- A robot's hand: it tilts ±125° and carries the last reducer, with the tool below.
- Datum: wrist centre; y along the tilt axis, z toward the tool.
- It hangs between two cheeks, 134 mm apart and 128 mm in radius.
- Behind it, a bridge 108 mm high joins the cheeks; its round edge comes within 96 mm of the datum.
- +y side, drive: a 120 mm hub with nine M12 on a 42 mm radius, entering a face at y = 60. The case round it, 152 mm across, starts at y = 66.
- −y side, support: ball bearing 85 × 110 × 13, y = −51 to −64.
- Last reducer: seat at z = 164, 186 mm flange, 152 mm pilot, twelve M8 on 170 mm.
- Bearing cartridge along z: 86 mm, from z = 51, with a 108 mm flange seated at z = 110 and four M5 on 97 mm.
- Two mitre gears, 58 mm across, mesh inside at right angles: one on the −y side, one toward the tool, both within 31 mm of the datum along their axes.
- A hose holder with an M8 stud sits beside the reducer.
- Peak: 2,500 N m tilt, 1,500 N m twist.
- Filled with grease, renewed yearly.
- 300 a year.

Two rounds at right angles make this piece: a drum along the tilt axis, and a neck down to the reducer. I cast it in A356, because its weight hangs at the end of the arm. One core hollows both rounds into a single grease room.

The drum is 128 mm wide, so it clears each cheek by 3 mm, and the drive's case, which stands out of its cheek, by 2 mm. The neck stays within 64 mm of its axis until z = 130, past the cheeks' edge. Only there does it flare to the reducer's 93 mm radius.

The weakest section lies just below the cartridge's seat, where the opening for its flange leaves about 8 mm of wall. 2,500 N m on that ring gives 2.5 × 10⁶ / 82,600 = 30 MPa, low enough for a cast alloy under changing load.

Two M10 × 1 holes take a nipple and a vent plug, so that new grease pushes the old out. The nipple opens into the drum. With the vent there too, the cartridge would stand between them and the reducer, whose old grease would stay. So the vent sits in the rim round the reducer's pilot, at z = 146 and square to the tilt axis: on its way there, new grease passes through the cartridge's open bearings and across the reducer's inner end. The vent's 6 mm drilling is 38 mm deep. From the rim's 93 mm radius it reaches 55 mm, just inside the 55.5 mm of the opening for the cartridge's flange. It is made before the pilot is bored, because the pilot's floor lays half of it open. The fits are milled from three sides.

The part in CadQuery (millimetres):

```python
"""Tilting housing. The origin is the wrist centre; the tool lies toward -z, so the brief's z is counted downward here."""

import math
import cadquery as cq

LEAD_IN = 0.8
SNUG = 0.02  # interference of a bearing's rings (m5, N7), and play of a pin (g6)
POINT = 140  # of drills
PITCH = {5: 0.8, 8: 1.25, 10: 1, 12: 1.75}  # DIN 71412, M10 x 1


def polar(radius, angle):
    return radius * math.cos(math.radians(angle)), radius * math.sin(math.radians(angle))


def circle(pcd, count, start=0):
    return [polar(pcd / 2, start + 360 * k / count) for k in range(count)]


CENTRE = [(0, 0)]


def revolved(plane, corners):
    """A round about the plane's y axis."""
    return cq.Workplane(plane).polyline(corners).close().revolve(360, (0, 0, 0), (0, 1, 0))


def holes(plane, spots, *runs):
    """Like holes, down from the plane: each run is a diameter and the depth where it ends."""
    corners, top = [(0, 1)], 1
    for d, depth in runs:
        corners += [(d / 2, top), (d / 2, -depth)]
        top = -depth
    d, depth = runs[-1]
    corners.append((0, -depth - d / 2 / math.tan(math.radians(POINT / 2))))
    cutter = revolved("XZ", corners).val()
    return cq.Workplane(plane).pushPoints(spots).eachpoint(lambda loc: cutter.moved(loc), True)


def tapped(plane, spots, size, depth):
    pitch = PITCH[size]
    return holes(plane, spots, (size, depth), (round(size - pitch + 0.01, 1), depth + 2 * pitch))


BEARING_D, BEARING_WIDE = 110, 13  # 6817
RING_STUD = 10
CARRIER_RECESS, CARRIER_HUB = 4, 120
CARRIER_SPOTS = [polar(42, a + side) for a in (90, 210, 330) for side in (-30, 0, 30)]
TWIST_D, TWIST_PILOT, TWIST_DEPTH = 186, 152, 18
CARTRIDGE_D, CARTRIDGE_FLANGE, CARTRIDGE_NOSE, CARTRIDGE_SEAT = 86, 108, 51, 110
HAND_HALF, HAND_R, HAND_NECK_R, HAND_FLARE, HAND_FACE = 64, 72, 64, 130, 164

TWIST_SEAT = cq.Plane((0, 0, -HAND_FACE), (1, 0, 0), (0, 0, -1))
CARTRIDGE_FACE = cq.Plane((0, 0, -CARTRIDGE_SEAT), (1, 0, 0), (0, 0, -1))
HAND_CARRIER = cq.Plane((0, HAND_HALF - CARRIER_RECESS, 0), (1, 0, 0), (0, 1, 0))
# the cartridge lies between them, so new grease passes the reducer
HAND_NIPPLE = cq.Plane((0, -8, HAND_R), (1, 0, 0), (0, 0, 1))
HAND_VENT = cq.Plane((-TWIST_D / 2, 0, -146), (0, 1, 0), (-1, 0, 0))
HAND_HOLDER = cq.Plane((0, -TWIST_D / 2, -152), (1, 0, 0), (0, -1, 0))

# Neck and flange, joined to the lying barrel
r = TWIST_D / 2
neck = (
    cq.Sketch()
    .polygon([
        (0, 0), (HAND_NECK_R - 4, 0), (HAND_NECK_R, -HAND_FLARE), (r, -HAND_FLARE - 9),
        (r, -HAND_FACE), (0, -HAND_FACE), (0, 0),
    ])
    .vertices(cq.selectors.NearestToPointSelector((HAND_NECK_R, -HAND_FLARE, 0)))
    .fillet(2)
    .reset()
    .vertices(cq.selectors.NearestToPointSelector((r, -HAND_FLARE - 9, 0)))
    .fillet(4)
    .reset()
)
body = (
    cq.Workplane("XZ")
    .circle(HAND_R)
    .extrude(HAND_HALF, both=True)
    .union(cq.Workplane("XZ").placeSketch(neck).revolve(360, (0, 0, 0), (0, 1, 0)))
)

# Upright bore: passage, cartridge, its flange, and the pilot of the twist reducer
cartridge_r, flange_r, pilot_r = CARTRIDGE_D / 2, (CARTRIDGE_FLANGE + 3) / 2, TWIST_PILOT / 2
upright = revolved("XZ", [
    (0, 0),
    (31, 0),
    (31, 1 - CARTRIDGE_NOSE),
    (cartridge_r, 1 - CARTRIDGE_NOSE),
    (cartridge_r, LEAD_IN - CARTRIDGE_SEAT),
    (cartridge_r + LEAD_IN, -CARTRIDGE_SEAT),
    (flange_r, -CARTRIDGE_SEAT),
    (flange_r, TWIST_DEPTH - HAND_FACE),
    (pilot_r, TWIST_DEPTH - HAND_FACE),
    (pilot_r, LEAD_IN - HAND_FACE),
    (pilot_r + LEAD_IN, -HAND_FACE),
    (0, -HAND_FACE),
])

# Cross bore, with the bearing's seat at the near end
seat_r, seat_y = (BEARING_D - SNUG) / 2, BEARING_WIDE - HAND_HALF
cross = revolved("XY", [
    (0, 33),
    (31, 33),
    (33, 31),
    (33, seat_y + 2),
    (50, seat_y + 2),
    (50, seat_y),
    (seat_r, seat_y),
    (seat_r, LEAD_IN - HAND_HALF),
    (seat_r + LEAD_IN, -HAND_HALF),
    (0, -HAND_HALF),
])

# Recess for the bend reducer's carrier
hub_r = CARRIER_HUB / 2
recess = revolved("XY", [
    (0, HAND_HALF - CARRIER_RECESS),
    (hub_r, HAND_HALF - CARRIER_RECESS),
    (hub_r, HAND_HALF - LEAD_IN),
    (hub_r + LEAD_IN, HAND_HALF),
    (0, HAND_HALF),
])

body = body.cut(upright).cut(cross).cut(recess)

# Screw holes
body = (
    body
    .cut(tapped(HAND_CARRIER, CARRIER_SPOTS, 12, 21))
    .cut(tapped(CARTRIDGE_FACE, circle(97, 4, 45), 5, 10))
    .cut(tapped(TWIST_SEAT, circle(170, 12, 15), 8, 16))
)

# The thread for a grease nipple or a sunk vent plug, and the drilling behind it
for at, depth in ((HAND_NIPPLE, 43), (HAND_VENT, 39)):
    body = body.cut(tapped(at, CENTRE, 10, 9)).cut(holes(at, CENTRE, (6, depth)))

# The thread for a post, holder or eye
result = body.cut(tapped(HAND_HOLDER, CENTRE, 8, RING_STUD + 0.5))
```
